- Fixed guide on the inside of a cabinet's side. The slotted stay of a tipping panel slides on it, and the slot's end stops the panel against it.
- Datum: the inner face of the side, which is 12 mm PP. Its outer face must show no screw.
- The stay is a steel strip, 2 mm thick and 13 mm wide, and lies 4.5 to 6.5 mm from the datum. Its slot is 6.25 mm wide.
- It slides about 63 mm each time the panel opens and tilts as it goes. It must neither jam nor slip off.
- Load at the stop: 130 N across the guide.
- No lubricant: the machine stands in a clean room.
- Two per machine, so 400 a year.

The stay needs a smooth neck to run on, and a base that holds it off the plastic. Both are turned in one piece from 304 bar, drilled and parted off.

- The foot is 12 mm across and 4.25 mm high. It leaves the stay 0.25 mm of play, and its width keeps the side pull from tipping the bush into the soft PP. Its upper rim has a 0.5 mm chamfer.
- The neck is 6 mm across, 0.25 mm less than the slot. It ends 6.8 mm from the wall, 0.3 mm past the stay.
- The 4.3 mm bore takes a 4.2 mm tapping screw from inside, so the outer face stays whole. A 9 mm washer under its head is wider than the slot and keeps the stay on.

The neck's wall is only 0.85 mm, but the load acts close to the foot. 130 N on 6 × 2 mm is 11 MPa of bearing pressure.

CAD program (build123d, mm):

```python
"""Stay bush. The stay's slot runs on its neck."""

from build123d import *

FRAME_X = 212.5
STAY_X = 206
STAY_T = 2
STAY_PIN = 6
STAY_BUSH_D = 12
STAY_BUSH_L = 6.8
STAY_PLAY = 0.25
STAY_BUSH_BORE = 4.3


def outline(points, plane=Plane.XY):
    """A closed sketch through corners (u, v) or (u, v, radius)."""
    points = list(points)
    if sum(a[0] * b[1] - a[1] * b[0] for a, b in zip(points, points[1:] + points[:1])) < 0:
        points.reverse()
    with BuildSketch(plane) as sketch:
        Polygon(*[p[:2] for p in points], align=None)
        for p in points:
            if len(p) == 3:
                fillet(sketch.vertices().sort_by_distance((p[0], p[1], 0))[0], p[2])
    return sketch.sketch


def steps(*rows, bore=0):
    """Half section of a turned piece from rows (diameter, from z, to z), rising in z."""
    rim = [p for d, z0, z1 in rows for p in ((d / 2, z0), (d / 2, z1))]
    return outline([(bore / 2, rows[0][1]), *rim, (bore / 2, rows[-1][2])], Plane.XZ)


def rims(part, d, *zs):
    """The circular edges of that diameter at those heights."""
    return [e for e in part.edges().filter_by(GeomType.CIRCLE) if abs(e.radius - d / 2) < 1e-3 and any(abs(e.arc_center.Z - z) < 1e-3 for z in zs)]


flange = FRAME_X - STAY_X - STAY_T - STAY_PLAY
with BuildPart() as p:
    revolve(steps((STAY_BUSH_D, 0, flange), (STAY_PIN, flange, STAY_BUSH_L), bore=STAY_BUSH_BORE), Axis.Z)
    chamfer(rims(p, STAY_BUSH_D, flange), 0.5)

result = p.part
```
